Cap a child's fingertip, 12.9 mm across, so that a cord can bend the finger and an elastic link can open it, while the cap grips objects. From the tip, the link's buttonhole sits 11 mm down on the nail side; it fits a 3.2 mm post, and the link is 1.6 mm thick and pulls toward the knuckle with up to 28 N. The cord is 0.6 mm thick, pulls with 25 N on the pad side, and must be tied on without a lump under the finger. The last joint bends 90 degrees toward the pad and has to stay free. The cap must neither turn nor slip off. Sizes differ from child to child; 80 a year.

Every fingertip is different, so I sinter the cap to size in PA12 and spray it with soft polyurethane for grip; a mould would serve few children.

The bore is 12.6 mm, 0.3 mm under the fingertip, whose flesh gives. A flat 0.8 mm deep over the nail stops the cap turning. The cap covers 17 mm on the nail side but only 14 mm on the pad side, which leaves room for the joint to bend.

The wall is 1.6 mm thick at the pad and in the middle of the nail's flat. The cord comes up a channel 0.6 mm deep inside the pad, leaves through a 1.5 mm hole 8 mm from the tip, and returns round the rim. Between hole and rim 5.25 mm of wall remains, 1 mm thick under the channel: 25 / (2 x 5.25) = 2.4 MPa.

The link's button leans 8 degrees away from the pull, and its 4.8 mm head keeps the tab on.

CAD program (CadQuery, mm):

```python
"""Finger thimble. A cap with its origin at the fingertip, longer on the nail side, where the tip link is buttoned on. The cord is tied through a hole in the pad and round the rim."""

import cadquery as cq

PLAY = 0.2
NYLON_WALL = 0.8  # least wall of the sintered pieces
EYE = 1.5
STUD_HEAD_HEIGHT = 1.2
LINK = 1.6


class Thimble:
    def __init__(self, bore, nail, pad, button, tie):
        self.bore = bore
        self.nail = nail
        self.pad = pad
        self.button = button
        self.tie = tie


FINGER_THIMBLE = Thimble(12.6, 17, 14, 11, 8)
THIMBLE_WALL, THIMBLE_PAD_WALL, THIMBLE_FLAT, THIMBLE_STEP_ROUND = NYLON_WALL, 1.6, 1.0, 2
NAIL_FLAT = 0.8  # the bore is flat over the nail: that keeps the thimble from turning, and backs the button
BUTTON, BUTTON_HEAD, BUTTON_SEAT, BUTTON_SEAT_HEIGHT, BUTTON_LEAN = 3.2, 4.8, 5.6, 0.6, 8  # it leans away from the link's pull
CHANNEL_DEPTH = 0.6  # the cord comes back under the finger's pad in a channel
CORD = 0.6


def place_button(part, thimble):
    """On a thimble's bore, at the root of its button."""
    return part.rotate((0, 0, 0), (1, 0, 0), BUTTON_LEAN - 90).translate((0, thimble.bore / 2, -thimble.button))


def button(seat, seat_height, post, head):
    """A seat that ends at seat_height, a post for a link's tab, and a head with a lead-in; along z."""
    under = seat_height + LINK + 2 * PLAY
    return (
        cq.Workplane("XZ")
        .polyline([(0, 0), (seat / 2, 0), (seat / 2, seat_height - PLAY), (seat / 2 - 2 * PLAY, seat_height), (post / 2, seat_height), (post / 2, under), (head / 2, under),
                   (head / 2, under + STUD_HEAD_HEIGHT / 2), (post / 2, under + STUD_HEAD_HEIGHT), (0, under + STUD_HEAD_HEIGHT)])
        .close()
        .revolve(360, (0, 0, 0), (0, 1, 0))
    )


def fingertip(radius, length):
    """A rounded end at z = 0, reaching down by length."""
    return cq.Workplane("XY").circle(radius).extrude(-length).faces(">Z").edges().fillet(radius - THIMBLE_FLAT)


thimble = FINGER_THIMBLE

radius, reach = thimble.bore / 2, thimble.bore
over_nail = (
    cq.Workplane("XY")
    .box(2 * reach, reach, 3 * (thimble.nail + reach), centered=(True, False, True))
    .translate((0, radius - NAIL_FLAT, 0))
)
channel = (
    cq.Workplane("XY", origin=(0, -radius, EYE - thimble.tie))
    .rect(EYE + PLAY, 2 * CHANNEL_DEPTH)
    .extrude(-reach)
    .edges("|Z")
    .fillet(CORD / 2)
)
room = fingertip(radius, thimble.nail + reach).cut(over_nail).union(channel)

rim = (
    cq.Workplane("YZ")
    .polyline([(-reach, -thimble.pad), (-1, -thimble.pad), (1, -thimble.nail), (reach, -thimble.nail), (reach, -thimble.nail - reach), (-reach, -thimble.nail - reach)])
    .close()
    .extrude(reach, both=True)
    .edges("|X")
    .filter(lambda e: abs(e.Center().y) < radius)
    .fillet(THIMBLE_STEP_ROUND)
)
tie_hole = cq.Workplane("XZ").center(0, -thimble.tie).circle(EYE / 2).extrude(reach)

stud = button(BUTTON_SEAT, 2 * THIMBLE_WALL + BUTTON_SEAT_HEIGHT, BUTTON, BUTTON_HEAD).translate((0, 0, -THIMBLE_WALL))
cap = (
    fingertip(radius + (THIMBLE_WALL + THIMBLE_PAD_WALL) / 2, thimble.nail + reach / 2)
    .translate((0, (THIMBLE_WALL - THIMBLE_PAD_WALL) / 2, (THIMBLE_WALL + THIMBLE_PAD_WALL) / 2))
    .union(place_button(stud, thimble))
    .cut(room)
    .cut(rim)
    .cut(tie_hole)
)

result = cap
```
